On a body-powered arm prosthesis, the clips that hold the control cables must swivel freely while staying fixed to a nylon shell. This part is the pivot under each clip.

- The clip is 2.0 mm thick with a 5.2 mm hole. It must turn all round after the screw is tight.
- One M3 screw with a 7 mm washer passes through clip and pivot into the shell.
- At the worst clip, the cable pushes sideways with 300 N, along a line 4.5 mm above the clip's underside.
- The shell below is flat and soft, and must not be dented.
- Sweat and rain reach it.
- 450 a year, three per arm.

The screw has to clamp something other than the clip. A 5.0 mm boss, 2.1 mm high, carries the washer and leaves the 2.0 mm clip 0.1 mm of end play and 0.2 mm on diameter.

The sideways push also tips the part. With a base 2 mm thick, the push acts 6.5 mm above the shell. On a 15 mm disc the screw then holds 300 × 6.5 / 7.5 = 260 N. A 10 mm disc would make it 390 N, so the wide base spares the screw's hold in the shell as well as the surface.

Every surface is round about one axis, so it is turned from 303 stainless bar, which cuts easily. Rain does it little harm, but the sulphur that helps the cutting lets salty sweat pit it sooner than 304, above all in the gaps under clip and washer. They need rinsing and drying, and if pits still roughen the boss, 304 is the bar to take. The bore is 3.4 mm for the M3 screw. The disc's lower edge stays unchamfered to keep its full bearing width, and its upper edge has a 0.5 mm chamfer.

CAD program (CadQuery, mm):

```python
"""Retainer plate."""

import cadquery as cq

CLEAR = {3: 3.4, 4: 4.5}
RETAINER_PLATE_D, RETAINER_PLATE_T = 15, 2
RETAINER_T = 2
RETAINER_BORE, RETAINER_SEAT = 5.2, RETAINER_PLATE_T + RETAINER_T + 0.1  # a retainer swivels on its plate's boss, under a washer

plate = (
    cq.Workplane("XY")
    .circle(RETAINER_PLATE_D / 2)
    .extrude(RETAINER_PLATE_T)
    .faces(">Z")
    .edges()
    .chamfer(0.5)
)

boss = (
    cq.Workplane("XY")
    .circle((RETAINER_BORE - 0.2) / 2)
    .extrude(RETAINER_SEAT)
    .faces(">Z")
    .edges()
    .chamfer(0.1)
)

plate = (
    plate.union(boss)
    .faces(">Z")
    .workplane(centerOption="CenterOfBoundBox")
    .hole(CLEAR[3])
    .edges("%CIRCLE")
    .edges(cq.selectors.RadiusNthSelector(0))
    .chamfer(0.1)
)

result = plate
```
